A meat grinder's auger shaft must turn at 168 rpm from a 1,400 rpm worm, and this wheel makes the step in an oil bath. The worm is right-handed with three starts, normal module 2, 20° pressure angle, 30 mm reference and 34 mm tip diameter, and it lies 40.5 mm from the shaft's axis, square to it. The shaft is 20 mm across with a 6 mm wide key, 25 mm long, that stands 2.5 mm proud; the wheel sits between a 30 mm shoulder and a 24 mm spacer 28 mm behind it, with the worm's axis 7.5 mm from the shoulder. It carries 35 N m, and 75 N m at a stall, inside a 58.5 mm bore. Yearly number: 3,000.

1,400 / 168 with three starts gives 25 teeth. Against a steel worm the wheel wants a softer metal that slides well, so it is phosphor bronze, turned and hobbed.

The tooth force is 35 N m / 25.5 mm = 1.4 kN. A plain cylindrical wheel would touch the worm only at points, so the rim has a throat of 13 mm radius and the teeth wrap round the worm. The rim is 15 mm wide. If one tooth takes all the force, its shear at the pitch line is 1.4 kN / (2.9 x 15 mm) = 32 MPa, and 68 MPa at a stall.

The hub runs the full 28 mm between shoulder and spacer, because the key needs the length: 3.5 kN over 2.5 x 19 mm is 74 MPa, or 158 MPa at a stall. At 36 mm across, the hub stays below the tooth roots, so the hob passes over it. The rim's 57 mm leaves 0.75 mm to the case.

The part in CadQuery (millimetres):

```python
"""Worm wheel. Throated and plunge-hobbed: the teeth wrap round the worm and bear across their face."""

import cadquery as cq
from math import acos, asin, atan, cos, degrees, pi, radians, sin, sqrt, tan

MODULE, STARTS, TEETH, PRESSURE, BACKLASH = 2, 3, 25, 20, 0.3
WORM_D = 30
WHEEL_W, WHEEL_L, WHEEL_HUB, WHEEL_BORE = 15, 28, 36, 20
WHEEL_R, HOB_R = 28.5, 20  # the rim beside the throat; the hob, whose oversize leaves a gap that draws the oil in
WHEEL_KEY = 6
WHEEL_KEYWAY = 12.8
LEAD_ANGLE = asin(STARTS * MODULE / WORM_D)
FLANK = atan(tan(radians(PRESSURE)) / cos(LEAD_ANGLE))
WHEEL_D = TEETH * MODULE / cos(LEAD_ANGLE)
CENTRES = (WORM_D + WHEEL_D) / 2
WHEEL_TIP = WHEEL_D / 2 + MODULE
THROAT_R = CENTRES - WHEEL_TIP
WHEEL_OUT = [(WHEEL_R - 0.5, WHEEL_W / 2), (WHEEL_R, WHEEL_W / 2 - 0.5), (WHEEL_R, 0.5 - WHEEL_W / 2),
             (WHEEL_R - 0.5, -WHEEL_W / 2), (WHEEL_HUB / 2, -WHEEL_W / 2), (WHEEL_HUB / 2, WHEEL_W / 2 - WHEEL_L)]


def polar(radius, angle):
    return radius * cos(radians(angle)), radius * sin(radians(angle))


def to_axis(points, radius=0):
    """Closes a half section on the axis, or on a bore."""
    return [(radius, points[0][1]), *points, (radius, points[-1][1])]


def hob_rise(z):
    """How far the hob's arc has risen at z from the wheel's middle plane."""
    return HOB_R - sqrt(HOB_R ** 2 - z ** 2)


def wheel_gap(z):
    """The involute gap between two teeth at z: it turns with the right-hand helix, and rises with the hob's arc."""
    base, root = WHEEL_D / 2 * cos(FLANK), WHEEL_D / 2 - 1.25 * MODULE + hob_rise(z)
    half_gap = pi / 2 / TEETH + (BACKLASH - 2 * hob_rise(z) * tan(FLANK)) / WHEEL_D - tan(FLANK) + FLANK
    radii = [root + (WHEEL_R + 0.3 - root) * k / 6 for k in range(7)]
    rolls = [acos(min(base / r, 1)) for r in radii]
    points = [polar(r, degrees(half_gap + tan(roll) - roll)) for r, roll in zip(radii, rolls)]
    a, b = (cq.Edge.makeSpline([cq.Vector(x, side * y, 0) for x, y in points],
                               parameters=[float(k) for k in range(7)]) for side in (1, -1))
    gap = cq.Wire.assembleEdges([a, cq.Edge.makeLine(a.endPoint(), b.endPoint()),
                                 b, cq.Edge.makeLine(b.startPoint(), a.startPoint())])
    return gap.moved(cq.Location((0, 0, z), (0, 0, 1), degrees(z * tan(LEAD_ANGLE) / (WHEEL_D / 2))))


gap = cq.Solid.makeLoft([wheel_gap(k * (WHEEL_W + 1) / 4) for k in range(-2, 3)])
gaps = (
    cq.Workplane("XY")
    .polarArray(0, 180 / TEETH, 360, TEETH)
    .eachpoint(lambda loc: gap.moved(loc), combine=False)
)
throat = cq.Workplane("XZ").moveTo(CENTRES, 0).circle(THROAT_R).revolve(360, (0, 0, 0), (0, 1, 0))
keyway = cq.Workplane("XY").box(WHEEL_KEYWAY, WHEEL_KEY, 100, centered=(False, True, True))

result = (
    cq.Workplane("XZ")
    .polyline(to_axis(WHEEL_OUT, WHEEL_BORE / 2))
    .close()
    .revolve(360, (0, 0, 0), (0, 1, 0))
    .cut(throat)
    .cut(gaps)
    .cut(keyway)
)
```
